Each of a press brake's two cylinders hangs in front of the frame's upper jaw. This part is the seat between them. Heights count from the cylinder body's lower edge, widths from its centre line.

- The body's back is flat, 190 mm wide and 365 mm high. It has M20 threads 65 mm to either side, at heights 70, 175 and 330.
- A key 40 mm high and 190 mm long, centred at 122, stands 10 mm out of the body. Two M8 screws, 60 mm to either side, hold it to this part.
- Behind the part stand the frame's plates, edge on and cut back to suit: 20 mm in the middle, 25 mm more inboard, and 15 mm more outboard up to height 135.
- At 230 bar the cylinder pushes up with 329 kN, 95 mm in front of its back face, a million times.
- Both cylinders must stand parallel.
- Quantity: 400 a year.

Thrust and tilt come through the same face, so I separate them: a keyway takes the 329 kN, and six screws take the tilting moment. The part is a 30 mm plate of S355, plasma cut from 35 mm stock to the body's 190 x 365 mm and welded to the frame; the spare 5 mm is milled off its face afterwards.

The keyway is 10 mm deep, which gives 329,000 / (10 x 190) = 173 N/mm² on its flank. It leaves 20 mm of plate for the key's M8 threads.

The moment is 329 kN x 100 mm, and it pulls the body's lower end forward. Shared out by distance from the top edge, it puts about 39 kN on each of the lowest screws. The outer one pulls 40 mm from the nearest frame plate. On a strip about 100 mm high that bends the 30 mm plate with roughly 100 N/mm².

Face, keyway and holes are milled on the welded frame, because welding would pull the two seats out of line.

The model, in CadQuery:

```python
"""Cylinder mount."""

import cadquery as cq

JAW_FRONT = 95
MOUNT_T = 30
CYL_HALF = JAW_FRONT
CYL_H = 365
CYL_BOLTS = [(x, z) for x in (-65, 65) for z in (70, 175, 330)]
KEY_Z = 122
KEY_H = 40
KEY_T = 20
KEY_SCREW_X = 60
CLEAR = {3: 3.4, 4: 4.5, 5: 5.5, 6: 6.6, 8: 9, 10: 11, 12: 13.5, 16: 17.5, 20: 22}

result = (
    cq.Workplane("XZ")
    .moveTo(0, CYL_H / 2)
    .rect(2 * CYL_HALF, CYL_H)
    .extrude(-MOUNT_T)
    .moveTo(0, KEY_Z)
    .rect(2 * CYL_HALF, KEY_H)
    .cutBlind(-KEY_T / 2)
    .pushPoints(CYL_BOLTS)
    .hole(CLEAR[20])
    .pushPoints([(-KEY_SCREW_X, KEY_Z), (KEY_SCREW_X, KEY_Z)])
    .hole(8)
)
```
